A gasket is needed for each end of a sand-filled fuse link, between a flat steel end plate and the ground end of a porcelain body, to keep in grains of 0.2 to 0.4 mm and even out the joint. Measured from the link's axis, the body is 66 mm square with 12 mm corners and a 52 mm bore, and four M4 screws pass at ±25 mm both ways; firing varies the body's section and screw positions by up to 2%. The tightened joint may be 0.5 to 1.5 mm thick, the plate may reach 170 °C in an overload, asbestos is barred, and 100,000 are needed a year.

The joint is hot, dry inside and not quite even, so I want something soft that stands heat: mineral-fibre paper, a thin felt. It is cut 1 mm thick and squeezes to about 0.8 mm, inside the 0.5 to 1.5 mm allowed.

The outline is 65 mm square, 1 mm less than the nominal body, so little of it shows on a body fired small. The hole matches the 52 mm bore, which leaves a 6.5 mm band at the narrowest place on each side. The screw holes are 5 mm, and the soft felt gives way where a screw sits further off with the firing.

A flat shape with no fine detail can be cut in one stroke on a steel-rule die, which is cheap to make and to replace. The thinnest web, outside each screw hole at the corner, is 3.1 mm, enough for felt to hold together in handling. Felt slows damp but does not seal it out.

CAD program (FreeCAD, mm):

```python
"""Gasket."""

import FreeCAD as App
import Part
from FreeCAD import Vector

BODY_R = 12
BORE_D = 52
CORNER_PITCH = 50
GASKET_T = 1
GASKET_W = 65
GASKET_HOLE_D = 5
CORNERS = [(x * CORNER_PITCH / 2, y * CORNER_PITCH / 2) for x in (-1, 1) for y in (-1, 1)]

plate = Part.makeBox(GASKET_W, GASKET_W, GASKET_T, Vector(-GASKET_W / 2, -GASKET_W / 2, 0))
upright = [e for e in plate.Edges if abs(e.tangentAt(e.FirstParameter).z) > 0.9]
plate = plate.makeFillet(BODY_R, upright)

bore = Part.makeCylinder(BORE_D / 2, GASKET_T + 2, Vector(0, 0, -1))
holes = [Part.makeCylinder(GASKET_HOLE_D / 2, GASKET_T + 2, Vector(x, y, -1)) for x, y in CORNERS]
gasket = plate.cut([bore] + holes)

result = gasket
Part.show(result)
```
